Design the right front leg of a drone that lands on rough ground. All sizes are in mm from the centre of its pivot pin.

The 5 mm pin crosses a metal bracket that is 18.7 wide inside. The leg plane is splayed outwards by 22 degrees. When down, the leg leans 19 degrees forward in that plane and rests against the bracket's front wall, 17.4 ahead of the pin and 13 below it. It folds back through 109 degrees. In both places a lock prong, 8 wide, must hold it; the prong comes from above on the outer side, down to 10.6 above the pin, and is pushed inwards to release.

The foot is 130 from the pin and takes 245 N straight up in a hard landing. The leg sees rain and frost. Yearly need: 1,500 pieces.

Glass-filled nylon, PA6-GF30, takes knocks at low mass, and moulding lets the tang for the lock be part of the leg. The shape is a tapered eight-sided tube, 26 x 18 mm at the pin and 15 x 12 mm at the foot, with 2.3 mm walls. It is open at the head, so one long core draws out, and closed by a 3 mm floor at the foot. Without a drain, rain that gets in at the head would stand in the tube with the leg down, and frost could split it. So a 3 mm hole is drilled through the rear wall, which is the lower one as the leg leans, centred 125.4 mm down the leg from the pin, so that it is level with the floor inside. The splay leaves only a drop in the corner beside it.

The splay turns 245 N into 92 N sideways. Over the 112 mm up to the bracket's rim that makes 10 N m, or about 15 MPa in the tube. Fore-and-aft bending adds some 9 MPa. Both are low for this nylon, wet or dry.

Round cheeks of 10.3 mm radius turn clear beneath the prong. Only the outer wall carries a tang, out to 16.6 mm. It fills the turn between the two locked places, with 0.6 mm of play when the leg is down, which lets the foot rock by about 5 mm, and 0.15 mm when it is folded. The pivot is drilled to 5.1 mm.

The model, in CadQuery:

```python
"""Right leg."""

import math
import cadquery as cq

LEG_LEAN = 19
LEG_LENGTH = 130
LEG_TOP, LEG_FOOT, LEG_WALL, LEG_PIN = (13, 9), (7.5, 6), 2.3, 5  # half sizes
HOLE_LEAD = 0.6
CHEEK_R = 10.3
TANG_R = 16.6
PRONG_HALF = 4
LOCK_PLAY = 0.15
FOLDED_PLAY = 0.6  # despite its name, the play when the leg is down
NOTCH_Z, HEAD_DRAFT = -PRONG_HALF - 3 * LOCK_PLAY, 1 / 80


def mirrored(points):
    """A closed outline from its half on the +y side."""
    return points + [(x, -y) for x, y in reversed(points) if y]


def octagon(half_x, half_y, z):
    cut = 0.42 * half_y
    points = mirrored([(half_x, half_y - cut), (half_x - cut, half_y), (cut - half_x, half_y), (-half_x, half_y - cut)])
    return cq.Wire.makePolygon([cq.Vector(x, y, z) for x, y in points], close=True)


def leg_room():
    (top_x, top_y), (foot_x, foot_y) = LEG_TOP, LEG_FOOT
    return cq.Workplane(obj=cq.Solid.makeLoft([
        octagon(foot_x - LEG_WALL, foot_y - LEG_WALL, 3 - LEG_LENGTH),
        octagon(top_x - LEG_WALL, top_y - LEG_WALL, 0),
        octagon(*(half - LEG_WALL + 20 * HEAD_DRAFT for half in LEG_TOP), 20),
    ], True))


def tang_wall(low, high):
    """The section of the leg's outer wall, with its draft."""
    inner, outer = LEG_TOP[1] - LEG_WALL, LEG_TOP[1]
    return [(inner + HEAD_DRAFT * low, low), (outer - HEAD_DRAFT * low, low), (outer - HEAD_DRAFT * high, high), (inner + HEAD_DRAFT * high, high)]


def make_tang():
    """It fills the turn between the two places of the button's prong: leg down and leg folded."""
    notch = (
        cq.Workplane("XY")
        .box(30 + PRONG_HALF + FOLDED_PLAY, 12, 30, centered=False)
        .translate((-PRONG_HALF - FOLDED_PLAY, 0, 0))
        .rotate((0, 0, 0), (0, 1, 0), LEG_LEAN)
    )
    return (
        cq.Workplane("YZ")
        .polyline(tang_wall(PRONG_HALF + LOCK_PLAY, 20)).close()
        .extrude(LEG_TOP[0], both=True)
        .intersect(cq.Workplane("XZ").circle(TANG_R).extrude(-12))
        .cut(notch)
    )


def make_left_leg(machined=True):
    """A tapered tube with two round cheeks; the outer one carries the tang."""
    tube = cq.Solid.makeLoft([
        octagon(*LEG_FOOT, -LEG_LENGTH),
        octagon(*LEG_TOP, 0),
        octagon(*(half - 20 * HEAD_DRAFT for half in LEG_TOP), 20),
    ], True)
    leg = cq.Workplane(obj=tube).faces("<Z").edges().chamfer(1.2).cut(leg_room())

    around_cheeks = (
        cq.Workplane("XZ")
        .moveTo(-20, NOTCH_Z)
        .lineTo(-CHEEK_R, NOTCH_Z)
        .lineTo(-CHEEK_R, 0)
        .threePointArc((0, CHEEK_R), (math.sqrt(CHEEK_R**2 - 2**2), 2))
        .lineTo(20, 2)
        .lineTo(20, 25)
        .lineTo(-20, 25)
        .close()
        .extrude(12, both=True)
    )
    leg = leg.cut(around_cheeks).union(make_tang())

    if machined:
        pin = cq.Workplane("XZ").circle((LEG_PIN + 0.1) / 2).extrude(LEG_TOP[1] + HOLE_LEAD, both=True)
        drain = (  # level with the floor inside
            cq.Workplane("YZ", origin=(-LEG_FOOT[0] - HOLE_LEAD, 0, 4.6 - LEG_LENGTH))
            .circle(3 / 2)
            .extrude(LEG_WALL + 2 * HOLE_LEAD)
        )
        leg = leg.cut(pin).cut(drain)
    return leg


machined = True

result = make_left_leg(machined).mirror("XZ")
```
